Needed: the end of a drone's left wing, which also houses a position lamp. x runs outboard from the aircraft's centre, y aft from the leading edge extended to the centre.

- The wing's skins, 1.1 mm thick, end at x = 1,120. There the leading edge is at y = 23.5 and the trailing edge at y = 154; the section is 13% thick.
- The span limit of 2,400 mm allows anything up to x = 1,200.
- The aileron, 40 mm in chord, runs on to x = 1,159 and swings 20° each way.
- The wing's rear spar, ahead of the aileron, runs out to x = 1,119; its front face is at about y = 106 there.
- The lamp sits near x = 1,145, y = 54, and looks 33° outboard of straight ahead. Its clear lens has a round back of 37.9 mm radius about x = 1,166, y = 22.
- The lamp's lead comes from inside the wing.
- Air load is about 7 N; knocks in handling are worse.
- 100 a year, outdoors.

The tip closes the wing and takes the knocks, so I print it in ASA with a wall of about 2.4 mm or more above and below its hollow part and a light fill beyond. In the spigot that wall is down to about 1.1 mm, and there the wing's glued skins back it. Behind the lens the wall thins to 0.9 mm over a short stretch, and there the glued lens backs it. A print makes the double curve, the spigot and the lamp's seat in one piece.

The leading edge sweeps back along an ellipse, about 90 mm aft over the last 80 mm of span, and the tip ends just short of x = 1,200. That narrows the chord smoothly to its end.

A spigot reaches 7 mm into the wing, set in by the skins' thickness and a glue line, so the outer surfaces meet flush. The hollow runs from the spigot to x = 1,168 and leads the lamp's wire out to its seat. A 4 mm hole takes it through the wall. The lens seat is cut to 38 mm radius, 0.1 mm more than the lens. The rear corner is cut away round the aileron, 0.8 mm clear of its end station.

CAD program (FreeCAD, mm):

```python
"""Wing tip left."""

import math

import FreeCAD as App
import Part
from FreeCAD import Vector

FOIL_SKIN = 1.1
CROWN = (30, 150, 0.08)  # first and last y of the wing's crown, and the allowance there for the free side of the formed sheet
BOND, FOIL_BOND = 0.15, 0.19  # glue line under the fuselage's skin, and under those of wing and tail
FIT = 0.1  # glue line round a tube, a tab or a plug

# The wing in its own frame: x along the span, y along the chord, z normal to it.
SWEEP = 0.021  # of the leading edge, mm a mm
CHORD = 238  # at x = 0
RAKE = -0.075  # of the trailing edge, mm a mm
THICKNESS = 0.13
CAMBER = 0.04
KNEE = 1120  # where the skins end and the tip begins
END = 1200
CURL = 100  # how far the tip's leading edge turns aft
FLAP = (615, 1159)  # the control surface's inner and outer end
HORN = 812
HINGE_Z = 4.6

FLAP_CHORD = 40
FLAP_GAP = 0.4
REAR_SPAR = (-8.2, -2.2)
LAMP, LAMP_RADIUS, LAMP_ANGLE = (1166, 22), 38, 123


def rod(start, way, d, length):
    return Part.makeCylinder(d / 2, length, start, way)


def block(x0, x1, y0, y1, z0, z1):
    return Part.makeBox(x1 - x0, y1 - y0, z1 - z0, Vector(x0, y0, z0))


def curve(points):
    spline = Part.BSplineCurve()
    spline.interpolate(Points=points, Parameters=[float(k) for k in range(len(points))])
    return spline.toShape()


def line(start, end):
    return Part.LineSegment(start, end).toShape()


def between(first, second):
    """The outline between two curves that run the same way."""
    return Part.Wire([curve(first), line(first[-1], second[-1]), curve(second[::-1]), line(second[0], first[0])])


def leading(x):
    turn = max(x - KNEE, 0) / (END - KNEE)
    return SWEEP * x + CURL * (1 - math.sqrt(1 - turn**2))


def trailing(x):
    return CHORD + RAKE * x


def ordinate(x, share, side):
    """A NACA four-digit section with a blunt trailing edge; side is 1 above and -1 below."""
    chord = trailing(x) - leading(x)
    half = 5 * THICKNESS * (0.2969 * share**0.5 - 0.126 * share - 0.3516 * share**2 + 0.2843 * share**3 - 0.1036 * share**4)
    return Vector(x, leading(x) + share * chord, 4 * CAMBER * share * (1 - share) * chord + side * (half * chord + (FOIL_SKIN + BOND) * share))


def depth_at(x, y, side, inset):
    """How far an inner face lies under the surface."""
    y0, y1, allowance = CROWN
    y1 = min(y1, trailing(x) - FLAP_CHORD)
    if side > 0 and y0 < y < y1:
        return inset + allowance * math.sin(math.pi * (y - y0) / (y1 - y0))
    return inset


def surface(x, side):
    """Points from the leading to the trailing edge."""
    return [ordinate(x, 1 - math.cos(k / 24 * math.pi / 2), side) for k in range(25)]


def height(x, y, side, inset):
    share = (y - leading(x)) / (trailing(x) - leading(x))
    here, on = (ordinate(x, share + step, side) for step in (0, 1e-4))
    return here.z - side * depth_at(x, y, side, inset) * math.hypot(1, (on.z - here.z) / (on.y - here.y))


WITHIN = FOIL_SKIN + FOIL_BOND


def foil_wire(x):
    """The whole section."""
    upper, lower = surface(x, 1), surface(x, -1)
    return Part.Wire([curve(upper), line(upper[-1], lower[-1]), curve(lower[::-1])])


def core_wire(x, y0, y1, inset=WITHIN):
    """The section between y0 and y1, bounded by the upper and lower surface at a depth below them."""
    stations = [y0 + (y1 - y0) * (k / 14) ** 1.5 for k in range(15)]
    upper, lower = ([Vector(x, y, height(x, y, side, inset)) for y in stations] for side in (1, -1))
    return between(upper, lower)


def core(x0, x1, y0, y1):
    return Part.makeLoft([core_wire(x, y0, y1) for x in (x0, x1)], True, True)


def control():
    """The frame of a control: on the hinge line at the horn, with x along the hinge."""
    return App.Placement(
        Vector(HORN, trailing(HORN) - FLAP_CHORD, HINGE_Z),
        App.Rotation(Vector(0, 0, 1), math.degrees(math.atan(RAKE))),
    )


def from_horn(x):
    return (x - HORN) * math.hypot(1, RAKE)


def flap_room():
    room = block(from_horn(FLAP[0]) - 2 * FLAP_GAP, from_horn(FLAP[1]) + 2 * FLAP_GAP, -FLAP_GAP, 60, -40, 40)
    room.Placement = control()
    return room


TIP_SPIGOT = 7


def tip_form():
    wires = [foil_wire(KNEE + FIT + (END - KNEE - FIT) * math.sin(math.radians(turn))) for turn in range(0, 86, 7)]
    return Part.makeLoft(wires, True, False, False, 8)


def tip(hollow):
    """hollow: its last x, and its first y at both ends."""
    x0, aft = KNEE - TIP_SPIGOT, trailing(KNEE + 40) - FLAP_CHORD + REAR_SPAR[0] - 0.5
    spigot = core(x0, KNEE + 1, leading(KNEE + 1) + 4, aft)
    cavity = Part.makeLoft(
        [core_wire(x, y, aft - 1.5, WITHIN + 1.1) for x, y in ((x0 - 1, hollow[1]), (hollow[0], hollow[2]))],
        True,
        True,
    )
    return tip_form().fuse(spigot).cut(cavity).cut(flap_room())


LAMP_WAY = Vector(math.cos(math.radians(LAMP_ANGLE)), math.sin(math.radians(LAMP_ANGLE)), 0)
LAMP_AT = Vector(*LAMP, 2.5) + LAMP_WAY * (LAMP_RADIUS - 0.15)


def make_wing_tip_left():
    cap = tip((1168, 36, 68))
    cap = cap.cut(rod(Vector(*LAMP, -20), Vector(0, 0, 1), 2 * LAMP_RADIUS, 50))
    return cap.cut(rod(LAMP_AT, LAMP_WAY, 4, 12))


result = make_wing_tip_left()
Part.show(result)
```
